- Closes the lower end of a table leg and takes its levelling foot.
- The leg is steel tube of 100 x 80 mm with 4 mm walls and 8 mm outer corner radii. It belongs to a welded stand and ends 50 mm above the floor.
- The foot stands on the leg's axis. Its M12 thread reaches from 28 to 78 mm above the floor, and it is turned to level the table.
- A lock nut 6 mm high has to fit on that thread below the part, so the part may reach down to 34 mm above the floor.
- Load: the machine weighs 400 kg at most. On an uneven floor two diagonal feet may carry it all, 2 kN each.
- Indoors, dry.
- Four per stand, 160 a year.

This plate has to pass 2 kN from a tube's rim to a single screw in its middle. I make it of 10 mm mild steel, which welds to the leg and is thick enough to take the foot's thread directly, with no welded nut. Ten millimetres hold almost six turns of M12. Sheared at the screw's core, the thread has π x 10.1 x 10 = 317 mm², so 2000 N gives about 6 N/mm².

The underside then lies 40 mm above the floor. The lock nut fits beneath it, with 6 mm of thread left for lowering the table.

The outline repeats the leg's, 100 x 80 mm with 8 mm corners, so nothing stands out past the tube. A laser cuts it from plate; the M12 hole is then drilled and tapped in a jig. The part is powder-coated with the welded frame, its thread masked.

The part in build123d (millimetres):

```python
"""Sole plate. The origin is on the leg's axis, in the underside, 40 mm above the floor."""

from build123d import *

RIGHT = (1, 0, 0)
BACK = (0, 1, 0)
UP = (0, 0, 1)
DOWN = (0, 0, -1)
CUT = Mode.SUBTRACT


def about(middle, size):
    return middle - size / 2, middle + size / 2


def seat(point, up=UP, across=None):
    """A place whose z points along up."""
    return Location(Plane(point, x_dir=across or (BACK if abs(up[0]) > 0.9 else RIGHT), z_dir=up))


class Span:
    """The room that a piece or feature takes: from and to along x, y and z."""

    def __init__(self, x, y, z):
        self.x, self.y, self.z = (tuple(sorted(v)) for v in (x, y, z))
        (self.x0, self.x1), (self.y0, self.y1), (self.z0, self.z1) = self.x, self.y, self.z
        self.xm, self.ym, self.zm = (sum(v) / 2 for v in (x, y, z))
        self.size = (self.x1 - self.x0, self.y1 - self.y0, self.z1 - self.z0)
        self.place = Pos(self.xm, self.ym, self.z0)
        self.datum = Plane.XY.shift_origin((-self.xm, -self.ym, 0)).offset(-self.z0)


LEG_W, LEG_D, LEG_WALL = 100, 80, 4
SOLE_T = 10
STAND_THREAD = 12


def block(span, radius=0, axis=Axis.Z, mode=Mode.ADD, edge=0):
    """A box, its edges along axis rounded, or all its edges broken."""
    with BuildPart() as box:
        with Locations((span.xm, span.ym, span.zm)):
            Box(*span.size)
        if radius:
            fillet(box.edges().filter_by(axis), radius)
        if edge:
            chamfer(box.edges(), edge)
    add(box.part, mode=mode)


def pad(width, depth, z, radius=0, mode=Mode.ADD):
    """A rectangle about the origin, from one height to another."""
    block(Span(about(0, width), about(0, depth), z), radius, mode=mode)


def rod(d, length, starts=((0, 0, 0),), along=UP, mode=Mode.ADD):
    with Locations(*[seat(start, along) for start in starts]):
        Cylinder(d / 2, length, align=(Align.CENTER, Align.CENTER, Align.MIN), mode=mode)


def bore(d, depth, starts=((0, 0, 0),), along=DOWN):
    rod(d, depth, starts, along, CUT)


with BuildPart() as plate:
    pad(LEG_W, LEG_D, (0, SOLE_T), 2 * LEG_WALL)
    bore(STAND_THREAD, SOLE_T, along=UP)

result = plate.part
```
